Two people carry a 47 kg battery module by one swinging handle at each end, so each handle lifts 47 × 9.81/2 = 230 N; 44,000 are needed a year. With the datum at the middle of the hinge and x outward, the moving part turns in a channel 8.4 mm wide and y ±43.3 long, closed behind by a pocket's back at x −4.2, and carries a rubber grip 82 mm long and 12 mm across. It hangs inside the pocket, whose opening spans y ±65 and ends at z −60, with the case's outer face at x 17.8; swung out level, it must rest under two fixed lugs that reach to x 17 just beyond the channel's ends, and leave room for gloved fingers.

A single bent wire gives hinge, legs and grip bar without a joint. I use 8 mm stainless steel 304, which needs no coating that the hinge would wear off, and tumble it smooth.

The grip bar lies 52 mm from the hinge. Swung out, that leaves 52 − 6 − 17.8 = 28 mm for fingers between grip and case; hanging, the grip ends 2 mm above the opening's lower edge.

When lifted, each leg bends over the end of its lug, 35 mm from the grip bar: 115 N × 35 mm/50.3 mm³ = 80 MPa, well below the yield of about 210 MPa, which leaves a reserve for jerks.

The legs are 104 mm apart. With bends of 10 mm radius on the centre line, 84 mm of straight bar remains for the 82 mm grip. The wire's ends stay 16 mm apart inside the channel, which covers and holds them, so they need no weld.

The model, in FreeCAD:

```python
"""Handle bail."""

import FreeCAD as App
import Part
from FreeCAD import Vector

WIRE_D = 8
WIRE_R = 10
BAIL_HALF = 52
BAIL_DROP = 52
BAIL_GAP = 16  # between the wire's ends, inside the knuckle

half = [Vector(0, BAIL_GAP / 2, 0), Vector(0, BAIL_HALF, 0), Vector(0, BAIL_HALF, -BAIL_DROP)]
points = half + [Vector(p.x, -p.y, p.z) for p in reversed(half)]

# straight runs joined by a tangent arc at each square corner
edges = []
start = points[0]
for before, corner, after in zip(points, points[1:], points[2:]):
    arc_start = corner + (before - corner).normalize() * WIRE_R
    arc_end = corner + (after - corner).normalize() * WIRE_R
    center = arc_start + arc_end - corner
    arc_mid = center + (corner - center).normalize() * WIRE_R
    edges.append(Part.LineSegment(start, arc_start).toShape())
    edges.append(Part.Arc(arc_start, arc_mid, arc_end).toShape())
    start = arc_end
edges.append(Part.LineSegment(start, points[-1]).toShape())
path = Part.Wire(edges)

profile = Part.Wire([Part.Circle(points[0], Vector(0, 1, 0), WIRE_D / 2).toShape()])
bail = path.makePipeShell([profile], True, False)

result = bail
Part.show(result)
```
